A thumb-operated slide on the side plate of a fishing reel switches its clicker on and off. This part is what the thumb touches.

- It sits outside a plate with a slot 2.65 mm wide and 4.15 mm long, and travels 1.5 mm along it.
- A stud comes through the slot from inside. Its 2.5 mm stem ends in a shoulder 0.45 mm above the plate, then a 2 mm tenon that is riveted over on this part.
- A wave washer, 6 mm across, is squeezed in that 0.45 mm gap and should stay covered.
- The slot should be covered in both positions.
- Nearest neighbour: a round cap, whose axis is 11 mm away at the inner end of the travel. It is 9 mm across beside this part, and 11.5 mm at its knurled rim, which starts about 6 mm above the plate. Fingers turn it.
- Fresh water, bright finish, 50,000 a year.

Covering the slot sets the diameter. With the button at one end of its travel, the far end of the slot is 2.83 mm from the button's centre. A 6.5 mm disc reaches 3.25 mm, so it hides the slot in both positions and the 6 mm washer as well. It still leaves more than 3 mm to the neighbouring cap, whose rim stays higher than the button and 2 mm to its side.

At 2.5 mm high it gives the thumb an edge to push, and that edge is rounded to 0.6 mm for comfort. Being round, it need not be lined up when it is riveted.

A plain 2 mm hole takes the stud's tenon. The flat underside rests on the stud's shoulder, so the shoulder, and not the riveting, sets the washer's gap.

The button is cold headed from C260 brass wire, drilled, and nickel plated.

The part in CadQuery (millimetres):

```python
"""Click button."""

import cadquery as cq

RIVET_D = 2
BUTTON_D = 6.5
BUTTON_H = 2.5

result = (
    cq.Workplane("XY")
    .circle(BUTTON_D / 2)
    .extrude(BUTTON_H)
    .faces(">Z")
    .edges()
    .fillet(0.6)
    .faces("<Z")
    .workplane(origin=(0, 0, 0))
    .hole(RIVET_D)
)
```
